Job: steady the upper end of a tall UV-C lamp, and let it out again without tools. 2,400 a year.

Measured from the top face of the support plate, on the lamp's axis:
- The plate is 6 thick, with a 28 hole. A slot 21 wide runs from the hole to the plate's rim, where the lamp enters sideways before this part is fitted.
- Lamp cap: ceramic, 20 diameter, its end 1 above the plate when seated.
- For a change the lamp rises 16, leans outward and is drawn down, with this part left in place. At the front and sides a lean of about 3° does. At the rear a roof lies as little as 1,024 below the datum, and the lamp is 1,032 long with its pins, so there it must lean about 10° before its cap is out. A stop button, 43 across and 30 high, stands on that roof 133 straight outward of the rearmost lamp, which must pass beside it.
- A cover's wall is 18.5 outward from the axis; a mirror is 22 inward. Above the plate this part may take up 6 mm.
- The part goes in from above by hand and must stay put.
- Constant 254 nm light and a warm cap.

Direct 254 nm light makes most plastics brittle. PTFE stands it, is soft against ceramic and turns easily from rod, so no mould is needed.

The body is 27.8 across for the 28 hole. A 33 flange, 4 thick, rests on the plate. Below the plate a 28.8 barb snaps through, with 0.4 of overlap all round and a tapered nose to start it. As a closed ring the holder also bars the slot through which the lamp came in.

The throat is 20.8 across and 7 long. Round the 20 cap it allows a lean of 5.7°, where 20 / cos a + 7 × tan a = 20.8. That is nearly twice the 3° of a front or side lamp, but a rear lamp must reach acos((1,024 − 9) / 1,032) = 10.4° before its cap is out. It still gets there, because the cap sinks as the lamp leans out over the roof: at 6° only 5 of it is left in the throat, which allows 7.3°, and at 8° less than 1. Straight out, the rearmost lamp would meet the stop button at about 6°. The round throat lets it lean any way, so it is swung out 15° to one side: its foot then passes 133 × sin 15° = 34 from the button's middle, where 10 + 21.5 = 31.5 is needed. Below the throat the bore flares to 24, so the cap can lean on its way out and finds its way back in.

The model, in build123d:

```python
"""Lamp holder. Snaps into the upper plate round the lamp's top cap. It is open and flared, so that with the cover on a lamp lifts out of its socket, swings out and is drawn down."""

from build123d import *

HOLDER_SEAT = 28
HOLDER_BARB = 28.8
HOLDER_D = 33
HOLDER_H = 4
HOLDER_THROAT = 20.8
HOLDER_MOUTH = 24
TOP_PLATE_T = 6


def turned(*corners):
    """A solid of revolution about z, from (diameter, z) or (diameter, z, chamfer) round its section."""
    with BuildPart() as piece:
        with BuildSketch(Plane.XZ) as section:
            with BuildLine():
                Polyline([(c[0] / 2, c[1]) for c in corners], close=True)
            make_face()
            for d, z, size in (c for c in corners if len(c) == 3):
                chamfer(section.vertices().sort_by_distance((d / 2, z, 0))[0], size)
        revolve(axis=Axis.Z)
    return piece.part


seat, under, nose = HOLDER_SEAT - 0.2, -TOP_PLATE_T - 0.2, -TOP_PLATE_T - 3

result = turned((HOLDER_MOUTH, nose), (seat - 1, nose), (HOLDER_BARB, under - 0.8), (HOLDER_BARB, under), (seat, under), (seat, 0), (HOLDER_D, 0), (HOLDER_D, HOLDER_H, 0.5), (HOLDER_THROAT, HOLDER_H), (HOLDER_THROAT, -3))
```
